- Four of these hold a barrel-shaped drinks cabinet off the floor; 600 a year.
- Heights count from the floor. The cabinet's flat wooden underside is at 65 mm; it slopes away from about 13 mm outside the centre of each foot's hole.
- Each foot enters a hole 20 mm across that runs 18 mm up through the bottom board. The hole's centre is 41 mm inside the cabinet's outer edge, and the foot should not show beyond that edge.
- Load: up to 330 N down when the cabinet rocks onto two opposite feet. Sliding it loaded across a floor adds about 80 N sideways at floor level.
- It stands in heated rooms, on wood, tile or carpet, and is seen from all sides.

The sideways push governs. It acts 65 mm below the joint, so the tenon's root sees 80 × 65 = 5,200 N·mm. On a tenon 19.9 mm across that is 5,200/774 = 6.7 MPa, low for oak with the grain running up the foot.

I turn the foot from one piece, tenon included, so the shoulder is square to the tenon. The tenon is 18 mm long, flush with the top of the board, and 0.1 mm under the hole for glue.

A collar 36 mm across and 7 mm high bears on the flat part of the underside, except toward the cabinet's edge: there the flat ends 13 mm from the centre, and the collar's last 5 mm stand clear under the slope. About 600 mm² still bear, so 330 N press at 0.55 MPa, low for oak across the grain. Below the collar a cove narrows to 30 mm, still thicker than the tenon, and runs into a ball 56 mm across. The ball's 28 mm radius stays within the 41 mm to the cabinet's edge. A flat 22 mm across gives it a steady stand.

The model, in FreeCAD:

```python
"""Foot."""

from math import sqrt

import FreeCAD as App
import Part
from FreeCAD import Vector

HEIGHT = 488
FLOOR_GAP = 65
RECESS = 12
CROZE = 6
HEAD_T = 18
GLUE_LINE = 0.1
FOOT_D = 56
FOOT_FLAT = 22
FOOT_NECK, FOOT_COLLAR, COLLAR_H, FOOT_TENON = 30, 36, 7, 20
END = HEIGHT / 2
CROZE_Z = END - RECESS
LEDGE_Z = CROZE_Z - CROZE
FOOT_H = FLOOR_GAP + END - LEDGE_Z - HEAD_T


def foot_outline():
    """Radius and height from the floor up: a ball, a cove, a collar and the tenon."""
    ball, collar, tenon = FOOT_D / 2, FOOT_COLLAR / 2, (FOOT_TENON - GLUE_LINE) / 2
    centre, under = sqrt(ball**2 - (FOOT_FLAT / 2) ** 2), FOOT_H - COLLAR_H
    top = centre + sqrt(ball**2 - collar**2)
    origin = Vector(0, 0, 0)
    flat_edge = Vector(FOOT_FLAT / 2, 0, 0)
    ball_top = Vector(collar, 0, top)
    collar_under = Vector(collar, 0, under)
    floor = Part.LineSegment(origin, flat_edge).toShape()
    ball_arc = Part.Arc(flat_edge, Vector(ball, 0, centre), ball_top).toShape()
    cove = Part.Arc(
        ball_top, Vector(FOOT_NECK / 2, 0, (top + under) / 2), collar_under
    ).toShape()
    upper = Part.makePolygon([
        collar_under,
        Vector(collar, 0, FOOT_H),
        Vector(tenon, 0, FOOT_H),
        Vector(tenon, 0, FOOT_H + HEAD_T),
        Vector(0, 0, FOOT_H + HEAD_T),
        origin,
    ])
    return Part.Wire([floor, ball_arc, cove] + upper.Edges)


result = Part.Face(foot_outline()).revolve(Vector(0, 0, 0), Vector(0, 0, 1), 360)
Part.show(result)
```
